Background: the carriage of a 500 N pull tester slides on two parallel rods, and this is one of them.

- Two ball bushes for 16 mm shafts, tolerance h6, run on each rod, 50 mm between centres. They have end seals.
- The pull acts above the rods and tips the carriage. Each bush therefore presses with 300 N, one up and one down, and with 900 N at a stall.
- Two blocks hold the rod in 16 mm bores. Their inner faces are 163 mm apart and their outer faces 193 mm; the rod may not stand out. An M5 set screw in each block presses on it.
- The bushes are slid on from one end during assembly.
- Indoor use, lightly greased.
- 600 pieces a year.

Balls run directly on the rod, so its surface must be hard and ground. Shafting is sold that way at 16 mm h6, and only the ends need work: I face it to 193 mm, flush with both blocks, so that each bore supports it over its full depth.

Bending is no concern. The bushes' couple is 300 × 50 = 15 N·m at most, and on a 16 mm section of 402 mm³ that gives 37 MPa; a stall gives 112 MPa.

Both ends get a 0.8 mm chamfer, which leads the rod into the bushes without cutting their seals or pushing out balls. There are no flats or threads, since those would mean cutting hardened steel. The set screws hold on the plain surface.

The part in CadQuery (millimetres):

```python
"""Guide rod."""

import cadquery as cq

CLAMP_X = 312
TRAVEL = (-5, 40)
ROD_D = 16
ROD_CHAMFER = 0.8
CARRIAGE_L = 94
BUFFER_L = 12
THRUST_T = 18
END_T = 12
THRUST_FACE = CLAMP_X + TRAVEL[0] - CARRIAGE_L / 2 - BUFFER_L
END_FACE = CLAMP_X + TRAVEL[1] + CARRIAGE_L / 2 + BUFFER_L
ROD_X = THRUST_FACE - THRUST_T
ROD_L = END_FACE + END_T - ROD_X

result = (
    cq.Workplane("XY")
    .circle(ROD_D / 2)  # h6 as sold
    .extrude(ROD_L)
    .edges("%CIRCLE")
    .chamfer(ROD_CHAMFER)
)
```
